When one corner of a dozer blade holds up its machine, the two blade arms try to twist apart. This piece ties them together.

- The arms' inner faces are 230 mm apart, flat and parallel, of weldable steel.
- The tie's axis lies 300 mm ahead of the arms' pivots and 16 mm below them. The blade's cross beam joins the arms 739 mm ahead of the pivots.
- Load: 15 kN up at one pivot and 15 kN down at the other.
- Room: with the blade raised, a hydraulic cylinder comes down to about 65 mm above the tie's axis.
- Each arm is about 83 mm high here.
- Open to mud and spoil. 12 a year.

The pivot loads bend the arms opposite ways, and the tie resists by twisting. It shares this with the blade's beam; if it took everything, it would see 15 x 0.739 = 11.1 kN m. That calls for a closed section. A flat bar of 100 x 20 mm is about a tenth as stiff in twist and would leave most of the load to the arms.

I use rectangular tube, 100 x 60 x 8, in S355. With its corners rounded to 16 mm, the middle line of its wall encloses 4,660 mm2. Its shear stress is then 11,100,000 / (2 x 4,660 x 8) = 149 MPa. Carrying the 15 kN from arm to arm adds about 48 MPa in bending.

The tube lies flat, 60 mm high. It then fits within the arms' height, with room for a weld all round, and stays below the cylinder. It is sawn square to 230 mm and has no holes, so the welds close it against water.

The model, in CadQuery:

```python
"""Blade brace. Ties the two arms against twist when one corner of the blade carries the machine.

Drawn where it stands in the machine: -x is ahead, y = 0 is midway between the arms, and z is up from the ground.
The arms' pivots are at x = -320, z = 170.
"""

import cadquery as cq

SLEEVE_W = 60
SLEEVE_H = 100
SLEEVE_WALL = 8
ARM_Y = 125
ARM_T = 20
BLADE_BRACE_AT = (-620, 154)  # the tube's axis in x and z; SLEEVE_H runs along x, so the tube lies flat


def rounded_bar(width, height, length, radius):
    return cq.Workplane("XY").box(width, length, height).edges("|Y").fillet(radius)


length = 2 * ARM_Y - ARM_T
bore = rounded_bar(SLEEVE_H - 2 * SLEEVE_WALL, SLEEVE_W - 2 * SLEEVE_WALL, length, SLEEVE_WALL)
brace = (
    rounded_bar(SLEEVE_H, SLEEVE_W, length, 2 * SLEEVE_WALL)
    .cut(bore)
    .translate((BLADE_BRACE_AT[0], 0, BLADE_BRACE_AT[1]))
)

result = brace
```
